A sample tube stands in a rest on a hand-moved lifter, and a fixed probe dips into it. This part keeps the tube upright and centred under the probe.

- Tubes are 8.5 to 17 mm in diameter, mostly 12 mm. Their axis must stand 28 mm in front of the lifter's flat face.
- That face has one M3 thread. A ledge begins 7 mm above the thread's axis, and the recess of another screw 6 mm below it.
- The user puts a tube in and takes it out with one hand, drawing it up and outward at 40° from upright. The whole loading action must stay under 15 N, so the grip should be light.
- The rest carries the tube's weight.
- Sample and diluted bleach may drip on it, and it is wiped with 70% ethanol.
- One is fitted to each of 400 instruments a year.

Tubes of such different sizes need a grip that gives a long way at little force, so the clip is thin spring strip, 0.3 x 8 mm, cut and formed over a mandrel. The 8 mm height fits between the ledge and the lower screw.

Each arm ends in a vee jaw with 20° flanks about a point 28 mm from the face, which centres small and large tubes alike. The ends flare outward, so a tube pushed against them spreads the arms. Square corners of 0.3 mm steel there could cut the fingers that bring a tube or wipe the clip, so these four corners are rounded to 2 mm, and all edges of the strip are deburred.

The arms are bent 6° further than they sit on a 12 mm tube, which is 2.9 mm at the jaw. With EI = 193,000 x 8 x 0.3³ / 12 = 3,470 N mm², each presses with at most 3 x 3,470 x 2.9 / 28³ = 1.4 N. A 17 mm tube bends them 5.6 mm, for 2.7 N and 2.7 x 28 / 0.12 = 630 MPa at the root. Hard 301 strip stands that; soft stainless would stay bent.

The model, in build123d:

```python
"""Tube clip. Two bowed arms with vee jaws, drawn as they sit on a 12 mm tube. Form them 6° further in: free, each jaw stands 2.9 nearer the middle, and so they grip tubes from 8.5 to 17. Deburr all edges."""

from math import cos, radians
from build123d import *

TOP = (Align.CENTER, Align.CENTER, Align.MAX)
UP = (0, 0, 1)
RIGHT = (1, 0, 0)
CUT = Mode.SUBTRACT
CLEAR = {3: 3.4, 4: 4.5}


def at(way, *points):
    """Places for holes and for what goes in them; way points out of the hole."""
    return [Plane(point, z_dir=way).location for point in points]


COLUMN_X = 101
COLUMN_R = 26
SHIELD_X = (COLUMN_X + COLUMN_R + 1, 137, 140)
TUBE_X = 165
TUBE_D = 12
CLIP_H = 8
CLIP_T = 0.3


def drill(places, d, depth):
    with Locations(*places):
        Cylinder(d / 2, depth, align=TOP, mode=CUT)


def strip(t, *corners):
    """The section of a bent sheet: one face runs through the corners, the other lies t to the left of it."""
    with BuildSketch() as section:
        with BuildLine():
            FilletPolyline([corner[:2] for corner in corners], radius=[corner[2] for corner in corners[1:-1]])
            offset(amount=t, side=Side.LEFT)
        make_face()
    return section.sketch


def prism(outline, z0, z1, draft=0, edge=0, plane=Plane.XY):
    """The outline, drawn at z0, carried up or down to z1; it narrows by the draft, and its far edge is rounded."""
    with BuildPart() as body:
        extrude(outline, abs(z1 - z0), dir=UP, taper=draft)
        if edge:
            fillet(body.faces().sort_by(Axis.Z)[-1].edges(), edge)
    return plane * Pos(0, 0, z0) * (body.part if z1 > z0 else body.part.mirror(Plane.XY))


x, jaw = TUBE_X - SHIELD_X[1], TUBE_D / 2 / cos(radians(20)) + CLIP_T
arm = [(0, 12, 2), (x - 14, 12, 2), (x - 5.5, jaw - 2, 1.5), (x, jaw, 1.8), (x + 5.5, jaw - 2, 1.5), (x + 12, 12)]
with BuildPart() as clip:
    add(prism(strip(CLIP_T, *arm[::-1], *[(u, -v, *r) for u, v, *r in arm]), -CLIP_H / 2, CLIP_H / 2))
    fillet(clip.edges().sort_by(Axis.X)[-6:-2], 2)  # the four corners of the free ends, which fingers meet
    drill(at(RIGHT, (CLIP_T, 0, 0)), CLEAR[3], CLIP_T)

result = clip.part
```
